Ten lines cross a robot's shoulder joint. This part sits on the joint's motor, turns with the arm through 235° at up to 225°/s, takes up the lines as they roll on, and leads each one separately through the fixed hollow journal into the arm.

Datum: the motor's axis, z = 0 on its rear shoulder, z outward. Behind the shoulder (z < 0) the motor is 72 mm in diameter; in front it is 56 mm. Three M3 threads lie in the shoulder on a 65 mm circle. Beyond it, on one side, midway between two of the threads, sockets 10 mm wide reach a radius of 34 mm.

The journal's bore is 92 mm, from z = -59 to -24. The lines arrive between z = -18 and 8 as a ribbon two deep: 4, 4, 7, 5 and 5 mm below, with a 4 mm line on each. They must be held so that none slips or rubs on the journal. They are fitted on the bench, before the part goes in. Some grease; 2,000 a year.

Everything has to fit between a 36 mm motor radius and a 46 mm bore radius. The part's bore has a radius of 36.1 mm and the drum's outside one of 37.9 mm, so its wall is 1.8 mm at the motor's shoulder, and draft thins it to 1.5 mm at the comb. The thickest line then sets the comb: 37.9 + 7 + two gaps of 0.3 = 45.5 mm. That leaves 0.5 mm of running clearance in the journal.

The comb is 30 mm long and has ten grooves, 10° apart. Each mouth is 0.7 of its line's diameter at the comb's outer end, so the lines snap in and stay there. Draft widens it by 0.6 mm toward the inner end, to 3.4 mm for a 4 mm line, which keeps the upper lines 0.2 mm off the journal. Mouths of 0.8 would end at 3.8 mm; the upper lines could lift by 0.8 mm there and rub on the journal. Outside the journal the ribbon lies on the plain drum, and a 44 mm radius rim stops it from sliding off. A flat pad with two slots takes two cable ties, which carry the pull. But the 7 mm line props the ties up: the pairs on either side of it lie 1.2 and 0.9 mm below them, and alone could slip. So a strip of soft NBR rubber, 2 mm thick, 4 mm wide and 18 mm long like the pad, is laid over each of these two pairs before the ties are drawn. The strips are 0.8 and 1.1 mm thicker than the gaps, so the ties press on all ten lines.

Such thin walls with snap-in grooves call for moulding, in PA6-GF30 for stiffness. Two slides form the drum between comb and rim, and the grooves have 0.6° of draft. A 3 mm inner flange takes the three screws, and a 12 mm notch in it passes the sockets.

CAD program (FreeCAD, mm):

```python
"""A2 cable guard."""

import math

import FreeCAD as App
import Part
from FreeCAD import Vector

CLEAR = {3: 3.4, 4: 4.5, 5: 5.5, 6: 6.6, 8: 9, 10: 11}
LONG_BRAKE, LONG_CAP_D = 130, 56  # AC servo motor 1400 W; it passes through the journal
SOCKET = (10, 10, 6)
CASE_THREAD = (3, 8)
K2_WEB = 30
TIE = (3.6, 1.2)
GUARD_R, GUARD_COMB, GUARD_RIM, GUARD_PAD = (36.1, 37.9), (45.5, 42, 72), (44, 108.8, 110), (40, 18, -28)  # bore and drum; radius, from and to; height, width and angle under the ties
GUARD_FLANGE, GUARD_PCD, GUARD_DRAFT, GROOVES, GROOVE_MOUTH = 3, 65, 0.6, (4, 10), 0.7  # the first groove's angle and their pitch; the mouth's share of its line at the comb's outer end, from which draft widens it
RIBBON, RIBBON_TOP = [(84, 4), (88.2, 4), (94, 7), (100.2, 5), (105.4, 5)], 4  # each lower line's place along the axis and its diameter; a thin one lies on each
SEAM = GUARD_PAD[2] - 7  # turned faces have their seam here, where a tie's slot and the sockets' notch cut it away


def sin(angle):
    return math.sin(math.radians(angle))


def cos(angle):
    return math.cos(math.radians(angle))


def tan(angle):
    return math.tan(math.radians(angle))


def ring(pcd, count, start=None):
    """Spots on a bolt circle, half a step off the axis unless start says otherwise."""
    start = 180 / count if start is None else start
    return [(pcd / 2 * cos(start + 360 * k / count), pcd / 2 * sin(start + 360 * k / count)) for k in range(count)]


def row(middle, pitch, count):
    return [middle + pitch * (k - (count - 1) / 2) for k in range(count)]


def polygon(points, z=0):
    corners = [Vector(x, y, z) for x, y in points]
    return Part.makePolygon(corners + corners[:1])


def line(a, b):
    return Part.LineSegment(a, b).toShape()


def arc(a, b, c):
    return Part.Arc(a, b, c).toShape()


def disc(d, at=(0, 0)):
    """A circle that starts at its +y side, where a groove is open."""
    centre = Vector(*at, 0)
    circle = Part.makeCircle(d / 2, centre, Vector(0, 0, 1))
    circle.rotate(centre, Vector(0, 0, 1), 90)
    return Part.Wire([circle])


def slab(w, h, at=(0, 0)):
    x, y = at
    return polygon([(x - w / 2, y - h / 2), (x + w / 2, y - h / 2), (x + w / 2, y + h / 2), (x - w / 2, y + h / 2)])


def pear(r1, c1, r2, c2):
    """Two circles and the tangents between them."""
    a, b = Vector(*c1, 0), Vector(*c2, 0)
    distance = (b - a).Length
    along = (b - a) * (1 / distance)
    lean = (r1 - r2) / distance
    p, q = (along * lean + Vector(-along.y, along.x, 0) * (way * math.sqrt(1 - lean**2)) for way in (1, -1))
    return Part.Wire([arc(a + q * r1, a - along * r1, a + p * r1), line(a + p * r1, b + p * r2),
                      arc(b + p * r2, b + along * r2, b + q * r2), line(b + q * r2, a + q * r1)])


def spun(profile):
    """A profile of (radius, height), turned about z."""
    points = [Vector(r * sin(SEAM), r * cos(SEAM), z) for r, z in profile]
    return Part.Face(Part.makePolygon(points + points[:1])).revolve(Vector(0, 0, 0), Vector(0, 0, 1), 360)


def guard_end(angle, z=0):
    """Across the guard's axis, with its y outward at that angle from +y toward +x."""
    return App.Placement(Vector(0, 0, z), App.Rotation(Vector(0, 0, 1), -angle)).toMatrix()


def tapered(angle, outline, start, end):
    """A drafted block. outline(more) is its section, so much larger all round than at the start."""
    return Part.makeLoft([outline(abs(z - start) * tan(GUARD_DRAFT)).transformed(guard_end(angle, z)) for z in (start, end)], True, True)


GUARD_SEAT, GUARD_SCREWS = LONG_BRAKE - K2_WEB, ring(GUARD_PCD, 3, 75)  # on the shoulder behind the motor's brake


def ribbon_line(k):
    """One of the ten lines: its diameter, and its groove's radius and angle."""
    _, under = RIBBON[k // 2]
    d, height = (RIBBON_TOP, under + RIBBON_TOP / 2) if k % 2 else (under, under / 2)
    return d, min(GUARD_R[1] + 0.3 + height, GUARD_COMB[0] - 0.3 - d / 2), GROOVES[0] + k * GROOVES[1]


TIE_SPAN = (RIBBON[0][0] - RIBBON[0][1] / 2, RIBBON[-1][0] + RIBBON[-1][1] / 2)
TIE_FLOOR, GUARD_TIES = GUARD_PAD[0] - 1.8, row(0, GUARD_PAD[1] / 2 - 1, 2)  # under the ties, a strip of soft rubber lies on each pair beside the 7 mm line


def guard_skin():
    """Drum, rim, comb and pad, before they are hollowed."""
    (_, drum), (comb, start, end), (rim, rim_z, last), (pad, width, angle) = GUARD_R, GUARD_COMB, GUARD_RIM, GUARD_PAD
    half = 4.5 * GROOVES[1] + 8

    def sector(less):
        tip = Vector(0, less, 0)
        a, b, c = (Vector(sin(t), cos(t), 0) * (comb - less) for t in (1.5 * less - half, 0, half - 1.5 * less))
        return Part.Wire([line(tip, a), arc(a, b, c), line(c, tip)])

    body = spun([(0, end), (drum, end), (drum, TIE_SPAN[1]), (rim, rim_z), (rim, last), (0, last)])
    teeth = tapered(GROOVES[0] - 8 + half, sector, end, start).common(guard_underside())
    flat = polygon([(-width / 2 - 5, pad - 6), (width / 2 + 5, pad - 6), (width / 2, pad), (-width / 2, pad)], end)
    block = Part.Face(flat).extrude(Vector(0, 0, last - end)).transformed(guard_end(angle))
    block = block.common(spun([(0, end), (drum - 2, end), (rim, TIE_SPAN[0]), (rim, last), (0, last)]))
    return body.fuse(teeth).fuse(block).removeSplitter()


def guard_underside():
    """All that lies under the comb's sloping top."""
    return spun([(0, 0), (100, 0), (100, GUARD_COMB[2] - (100 - GUARD_R[1]) * tan(10)), (GUARD_R[1], GUARD_COMB[2]), (0, GUARD_COMB[2])])


def tie_ways():
    """Each tie goes down through a slot, along under the ribbon's pad, and up round the drum's end."""
    first, last, w = *TIE_SPAN, TIE[0] + 1
    return [tapered(GUARD_PAD[2], lambda more: slab(w + 2 * more, 8 + 2 * more, (x, top - 4)), high, GUARD_COMB[2])
            for x in GUARD_TIES for top, high in ((TIE_FLOOR, last), (TIE_FLOOR + 3, first))]


def make_a2_cable_guard():
    """Its z runs out along the motor, whose rear shoulder lies at z = 100 here. The lines are clipped and tied onto it on the bench, and go in with it."""
    (bore, drum), (_, start, end), last, flange = GUARD_R, GUARD_COMB, GUARD_RIM[2], GUARD_SEAT + GUARD_FLANGE
    cap, wider = LONG_CAP_D / 2 + 0.5, lambda z: bore + abs(z - GUARD_SEAT) * tan(GUARD_DRAFT)
    guard = guard_skin()
    guard = guard.cut(spun([(0, start), (wider(start), start), (bore, GUARD_SEAT), (cap, GUARD_SEAT), (cap, flange), (bore, flange), (wider(last), last), (0, last)]))
    for d, r, a in map(ribbon_line, range(2 * len(RIBBON))):
        seat = lambda more: pear(d / 2 + 0.05 + more, (0, r), 1 + more, (0, drum + 2)) if r - d / 2 > drum + 1 else disc(d + 0.1 + 2 * more, (0, r))
        mouth = lambda more: slab(GROOVE_MOUTH * d + 2 * more, 2 * d, (0, r + d))
        for outline in (seat, mouth):
            guard = guard.cut(tapered(a, outline, end, start))
    for way in tie_ways():
        guard = guard.cut(way)
    w = TIE[0] + 1
    for x in GUARD_TIES:
        guard = guard.cut(Part.makeBox(w, 20, 4, Vector(x - w / 2, TIE_FLOOR - 8, TIE_SPAN[1])).transformed(guard_end(GUARD_PAD[2])))
    w = SOCKET[0] + 2
    guard = guard.cut(Part.makeBox(w, 10, GUARD_FLANGE, Vector(-w / 2, bore - 11, GUARD_SEAT)).transformed(guard_end(-45)))  # it passes over the motor's sockets
    for x, y in GUARD_SCREWS:
        guard = guard.cut(Part.makeCylinder(CLEAR[CASE_THREAD[0]] / 2, GUARD_FLANGE, Vector(x, y, GUARD_SEAT)))
    return guard.removeSplitter()


result = make_a2_cable_guard()
Part.show(result)
```
